A stand-on electric multirotor has one hub under each foot. This piece joins the hubs and lets the rider twist one against the other to steer.

Datum: the middle of the piece, x from foot to foot, z up.
- The hubs' inner faces are at x = ±290. Inside them there is room out to x = ±380.
- Each binding's four M6 screws stand on a 40 mm square centred on x = ±330. They pass down through the hub's deck, whose top is at z = 36, and reach z = 19. The deck needs at least 6 mm of its own thickness.
- Between the hubs the piece must fit inside an oval fairing, 74 wide and 64 high.
- 50 N m of twist should turn one hub 6 to 9° against the other and spring back.
- Full thrust bends it upward at the ends with 207 N m.
- Outdoor use over fresh water; two a year.

The piece has to be soft in twist and stiff in vertical bending, which calls for an open section. I mill it in one length of 740 mm from 7075-T6, whose high yield suits a spring.

Between the hubs it is a cross: a 5 mm web 58 high, and side fins 2.5 mm thick and 56 across. The web carries the bending: 207,000 x 29 / 81,300 = 74 MPa. I estimate 380 N m/rad in twist, so 50 N m turns it 7.5°; a test piece must confirm that. Fillets of 10 mm ease the corners where web and fins meet, and no hole or weld lies in the twisting length.

Each end runs 80 mm into its hub. There the section changes to a T, with an 8 mm flange from z = 21 to 29. That leaves 7 mm of deck above it and gives the M6 screws 8 mm of thread. A 5 mm riser joins fins and flange. All the pockets are open to a cutter from above or below.

CAD program (FreeCAD, mm):

```python
"""Bar spar. Torsion spring from foot to foot, in one piece; the bindings are screwed through the decks into its flanges."""

import FreeCAD as App
import Part
from FreeCAD import Vector

HUB_X = 330
BINDING_HOLES = 40  # snowboard 4 x 4 pattern, M6
BAR_L = 580
SPAR_W, SPAR_H, SPAR_WEB, SPAR_FIN, SPAR_FILLET, SPAR_CORNER = 56, 58, 5, 2.5, 10, 11
SPAR_END, SPAR_FLANGE, SPAR_RISER = 80, 8, 5  # within each hub a riser leads from the side fins up to a flange under the deck

SPAR_L = BAR_L + 2 * SPAR_END
SPAR_SCREWS = [Vector(side * HUB_X + s * BINDING_HOLES / 2, t * BINDING_HOLES / 2, -SPAR_H / 2) for side in (-1, 1) for s in (-1, 1) for t in (-1, 1)]


def spar_pocket(x0, x1, side, floor, way):
    """The room beside the web, open upward (way 1) or downward (way -1)."""
    y0, y1 = sorted((side * SPAR_WEB / 2, side * SPAR_W))
    z0 = min(floor, floor + way * SPAR_H)
    pocket = Part.makeBox(x1 - x0, y1 - y0, SPAR_H, Vector(x0, y0, z0))
    pocket = pocket.makeFillet(SPAR_CORNER, [e for e in pocket.Edges if e.BoundBox.ZLength > SPAR_H / 2])
    return pocket.makeFillet(SPAR_FILLET, [e for e in pocket.Edges if abs(e.CenterOfMass.z - floor) < 1e-4])


spar = Part.makeBox(SPAR_L, SPAR_W, SPAR_H, Vector(-SPAR_L / 2, -SPAR_W / 2, -SPAR_H / 2))
for side in (-1, 1):
    spar = spar.cut(spar_pocket(-BAR_L / 2, BAR_L / 2, side, SPAR_FIN / 2, 1))
    spar = spar.cut(spar_pocket(-SPAR_L, SPAR_L, side, -SPAR_FIN / 2, -1))
    for x0, x1 in ((-SPAR_L, -BAR_L / 2 - SPAR_RISER), (BAR_L / 2 + SPAR_RISER, SPAR_L)):
        spar = spar.cut(spar_pocket(x0, x1, side, SPAR_H / 2 - SPAR_FLANGE, -1))
for screw in SPAR_SCREWS:
    spar = spar.cut(Part.makeCylinder(6 / 2, SPAR_H, screw))

result = spar.removeSplitter()
Part.show(result)
```
